Behind the chest button of a children's robot sits a small switch on a circuit board. Children thump buttons. This part must take the thump and carry the board.

Datum: the back of the button's guide ring, on the button's axis; z forward, y up.
- Two 2.6 mm screws at x = ±21 pass through from behind, then through the ring into the chest.
- The button's stem is a cross. Its tip, 2.8 mm across, reaches z = -2.1 to work the switch. Its shoulders, 6.5 mm across, must stop at z = 0 after 0.9 mm of travel.
- Board: 34 x 26 mm, front face at z = -7.2, two 2 mm screws at x = ±13, y = 0.
- Two lamps on the board at (±7.5, -2) must shine forward into the button.
- Load: 50 N on the button.
- Room: 60 mm wide, 40 mm high.
- Quantity: 30,000 a year.

With 50 N in the middle of a 42 mm span, the bending moment is 50 x 42 / 4 = 525 N mm. A plain 1.6 mm ABS plate, 33 mm high less the stem's hole, would see about 43 MPa, which is around the yield of ABS. Four ribs along the span, 1.2 mm thick and 3 mm high, bring it down to about 22 MPa. They stand on the back, so the front stays flat for the ring and the stem's shoulders.

The stem's hole is 4.2 mm. The tip passes, and the 6.5 mm shoulders land on its edge, so the switch never takes the thump. Two 5 mm windows let the lamps through and miss the ribs.

Two bosses 5.6 mm long set the board at its distance, with pilot holes for thread-forming screws. The plate is 51 x 33 mm and injection moulded, with ribs and bosses all in the core.

The model, in CadQuery:

```python
"""Button plate. It takes a hard push on the cap past switch and board, into the shell's bosses."""

import math
import cadquery as cq

RIB = 1.2
DRAFT = 0.6  # ribs, bosses and bores
CLEAR = 3
BOARD_PILOT = 1.6
BOARD_BOSS = 4.2
BUTTON_SCREW_X = 21
BUTTON_PLATE, BUTTON_PLATE_T, BUTTON_RIB_H, BUTTON_RIB_Y = (51, 33), 1.6, 3, (-11, -5.5, 5.5, 11)
LAMP_AT, LAMP_WINDOW = (7.5, -2), 5
SWITCH_H = 5
CAP_GAP = 0.1
STEM_END = -2.1
STEM_HOLE = 4.2
BUTTON_HOLES = [(s * 13, 0) for s in (-1, 1)]


def tan(degrees):
    return math.tan(math.radians(degrees))


SWITCH_Z = STEM_END - CAP_GAP - SWITCH_H
LAMPS = [(s * LAMP_AT[0], LAMP_AT[1]) for s in (-1, 1)]


def cones(r1, r2, length):
    """Cones that rise from the switch's level at the button holes."""
    cone = cq.Solid.makeCone(r1, r2, length)
    return (
        cq.Workplane("XY", origin=(0, 0, SWITCH_Z))
        .pushPoints(BUTTON_HOLES)
        .eachpoint(lambda loc: cone.moved(loc))
    )


def bosses(d, length):
    return cones(d / 2, d / 2 + length * tan(DRAFT), length)


def blades(width, thick, length):
    """Ribs that hang from the plate, with their nominal size at the free edge."""
    grow = length * tan(DRAFT)
    under = cq.Plane(origin=(0, 0, -BUTTON_PLATE_T), xDir=(1, 0, 0), normal=(0, 0, -1))
    return (
        cq.Workplane(under)
        .pushPoints([(0, -y) for y in BUTTON_RIB_Y])
        .rect(width + 2 * grow, thick + 2 * grow)
        .extrude(length, taper=DRAFT)
    )


def pilots(d, depth):
    """Drafted holes for thread-forming screws, as deep as asked or as their core pins can reach."""
    depth = min(depth, 10.5 * d)
    return cones(d / 2, d / 2 - depth * tan(DRAFT), depth)


backing = (
    cq.Workplane("XY")
    .rect(*BUTTON_PLATE)
    .extrude(-BUTTON_PLATE_T)
    .edges("|Z")
    .fillet(4)
)
backing = (
    backing.cut(cq.Workplane("XY").circle(STEM_HOLE / 2).extrude(-BUTTON_PLATE_T))
    .cut(
        cq.Workplane("XY")
        .rarray(2 * BUTTON_SCREW_X, 1, 2, 1)
        .circle(CLEAR / 2)
        .extrude(-BUTTON_PLATE_T)
    )
    .cut(cq.Workplane("XY").pushPoints(LAMPS).circle(LAMP_WINDOW / 2).extrude(-BUTTON_PLATE_T))
    .union(blades(BUTTON_PLATE[0] - 1, RIB, BUTTON_RIB_H))
    .union(bosses(BOARD_BOSS, -SWITCH_Z - BUTTON_PLATE_T))
    .cut(pilots(BOARD_PILOT, -SWITCH_Z - BUTTON_PLATE_T / 2))
)

result = backing
```
